The robot's plastic skirt needs steadying high up, at four places, from the steel pedestal inside it. Take as datum the point on the skirt's inner face where an M4 screw comes through from outside, square to the skirt. The pedestal's wall begins about 122 mm further in and runs on inward, parallel to the screw, with its face 14 mm to one side. It has two M4 threads, 129 and 140 mm in from the datum.

Formed skirts vary, so the part must follow the skirt by 2.5 mm in or out before it is tightened. Count on a hand's push of 100 N on the skirt, along the screw. It works indoors, in dust. We need 400 a year, and all four places should take the same piece.

The part has to bridge about 130 mm and turn a corner, so I make it an angle, laser cut from 4 mm S235, folded once and zinc plated. The arm is 150 mm long and 20 mm wide, and its inner end lies flat on the pedestal's wall. The tab is 24 mm long and carries the thread for the skirt's screw. At 4 mm the sheet takes an M4 thread directly, so no nut has to be held behind the skirt.

One slot, 4.5 mm wide with 16 mm between its end centres, takes both wall screws. They are 11 mm apart, which leaves the 2.5 mm each way.

The push acts 12 mm beside the arm's middle: 100 x 12 = 1,200 N mm. Across the slot, 15.5 x 4 mm of steel remain, so the stress is 1,200 / 41 = 29 MPa. The piece has no hand and fits all four places.

The model, in build123d:

```python
"""Hood stay."""

import functools
from build123d import *

CLEAR = {3: 3.4, 4: 4.5, 5: 5.5, 6: 6.6, 8: 9}
FRAME_T = 4  # thickness of the pedestal's wall
PEDESTAL_L = 208
BRACKET_T = 4
HOOD_ADJUST = 2.5
STAY_L, STAY_TAB, STAY_W, STAY_HOLES = 150, 24, 20, (129, 140)
STAY_Y = 86


def holes(plane, spots, d, depth):
    """Cuts round holes from a plane, against its normal."""
    with BuildSketch(plane) as pattern:
        with Locations(*spots):
            Circle(d / 2)
    extrude(pattern.sketch, amount=-depth, mode=Mode.SUBTRACT)


def bent(plane, middle, t):
    """The section of a sheet along a middle line, bent with an inside radius of its thickness."""
    with BuildSketch(plane) as section:
        with BuildLine():
            FilletPolyline(*middle, radius=1.5 * t)
        trace(line_width=t)
    return section.sketch


STAY_WALL = PEDESTAL_L / 2 - FRAME_T - STAY_Y


@functools.cache
def make_hood_stay():
    """Reaches from a pedestal wall to the skirt; its screw enters along -x at the origin."""
    wall, half = STAY_WALL, BRACKET_T / 2
    with BuildPart() as stay:
        extrude(bent(Plane.XY, [(-STAY_L, wall - half), (-half, wall - half), (-half, wall - STAY_TAB)], BRACKET_T), amount=STAY_W / 2, both=True)
        holes(Plane.YZ, [(0, 0)], 4, BRACKET_T)
        with BuildSketch(Plane.XZ.offset(-wall)):
            with Locations((-sum(STAY_HOLES) / 2, 0)):
                SlotCenterToCenter(STAY_HOLES[1] - STAY_HOLES[0] + 2 * HOOD_ADJUST, CLEAR[4])
        extrude(amount=BRACKET_T, mode=Mode.SUBTRACT)
    return stay.part


result = make_hood_stay()
```
